A paddle rotor drives a small floating robot. Its six paddles are held between two identical side plates; this is that plate. Origin: the rotor's axis, one arm along x, mm.

- Hub: a drum 26 across and 17 long between the plates, with a 14 mm pilot through each. Four fixings at radius 10, 90 degrees apart, one of them on x: 2.2 screws on one side, 2.2 studs on the other.
- Paddles, every 60 degrees, 17 wide: 2.2 screws at radii 41 and 60 on the arm's centreline, and 2 mm studs, 3 long, at radii 47 and 54, all 0.8 to the same side.
- Loads: 0.5 N·m when a paddle jams; a 35 N sideways knock at radius 79.
- Water must pass freely between the paddles.
- Mud, stones, sun. 80 a year.

Both plates are flat and alike, so they are laser-cut from 3 mm acetal, which takes up little water and resists knocks. Plain acetal chalks and turns brittle in the sun, so the sheet is a black, UV-stabilised grade. The thickness matches the studs' length.

A full disc would hold the water back, so the plate is a six-armed star. The arms taper from 13 mm at the centre to 9 mm at radius 60 and end round at 64.5. Valleys of 7 mm radius keep cracks from starting between them.

The sideways knock governs. The hub's studs don't hold their plate endwise, so a knock toward them can leave the whole 35 N to the screwed plate, over a free length of about 25 mm between hub and paddle. The bending moment is 35 × 25 / 2 = 438 N·mm, which makes 28 MPa in a section of 10.5 × 3 mm; with 3 MPa of pull from tilting this gives about 31 MPa, which acetal, yielding at about 65 MPa, bears. A jam gives far less.

The centre hole is 14.6 mm, an easy fit on the pilot. All screw holes are 2.5 mm, and so also take the hub's studs. The locating holes are 2.3 mm and lie 0.8 mm off the arm's centreline, to match the paddles.

The part in FreeCAD (millimetres):

```python
"""Star plate, laser-cut from black, UV-stabilised acetal sheet."""

import math
import FreeCAD as App
import Part
from FreeCAD import Vector

PLAY = 0.3
TAP_CLEAR = 2.5
ARMS = 6
STAR_T, ARM_ROOT, ARM_TIP, STAR_VALLEY = 3, 13, 9, 7
SCREW_RADII, HUB_SCREWS = (10, 41, 60), 4  # into the hub, and the paddle's two bosses
STUD_D, STUD_RADII, STUD_OFFSET = 2, (47, 54), 0.8  # studs locate each paddle in the stars, off centre so that it fits one way only
HUB_PILOT = 14


def polar(point, count):
    """The point, repeated evenly around the Z axis."""
    return [App.Rotation(Vector(0, 0, 1), i * 360 / count).multVec(point) for i in range(count)]


HUB_PLACES = polar(Vector(SCREW_RADII[0], 0, 0), HUB_SCREWS)
ARM_PLACES = [p for r in SCREW_RADII[1:] for p in polar(Vector(r, 0, 0), ARMS)]
STUD_PLACES = [p for r in STUD_RADII for p in polar(Vector(r, STUD_OFFSET, 0), ARMS)]

# the arms taper evenly from root to tip, and neighbours meet in a valley halfway between them
taper = (ARM_ROOT - ARM_TIP) / 2 / SCREW_RADII[2]
half_angle = math.pi / ARMS
valley_x = ARM_ROOT / 2 / (math.tan(half_angle) + taper)
tip_x = SCREW_RADII[2] + ARM_TIP / 2
tip_y = ARM_TIP / 2 - 0.15

corners = zip(
    polar(Vector(tip_x, -tip_y, 0), ARMS),
    polar(Vector(tip_x, tip_y, 0), ARMS),
    polar(Vector(valley_x, valley_x * math.tan(half_angle), 0), ARMS),
)
points = [p for arm in corners for p in arm]
outline = Part.Face(Part.makePolygon(points + points[:1]))
star = outline.extrude(Vector(0, 0, STAR_T))


def upright_edges(shape, r_min, r_max):
    """Edges along Z whose distance from the axis is between r_min and r_max."""
    return [e for e in shape.Edges
            if abs(e.CenterOfMass.z - STAR_T / 2) < 0.01
            and r_min < math.hypot(e.CenterOfMass.x, e.CenterOfMass.y) < r_max]


star = star.makeFillet(STAR_VALLEY, upright_edges(star, 0, SCREW_RADII[1]))
star = star.makeFillet(ARM_TIP / 2 - 0.5, upright_edges(star, SCREW_RADII[2] + 1, 2 * tip_x))

holes = [Part.makeCylinder(HUB_PILOT / 2 + PLAY, STAR_T + 2, Vector(0, 0, -1))]
holes += [Part.makeCylinder(TAP_CLEAR / 2, STAR_T + 2, p - Vector(0, 0, 1)) for p in HUB_PLACES + ARM_PLACES]
holes += [Part.makeCylinder((STUD_D + PLAY) / 2, STAR_T + 2, p - Vector(0, 0, 1)) for p in STUD_PLACES]

result = star.cut(holes)
Part.show(result)
```
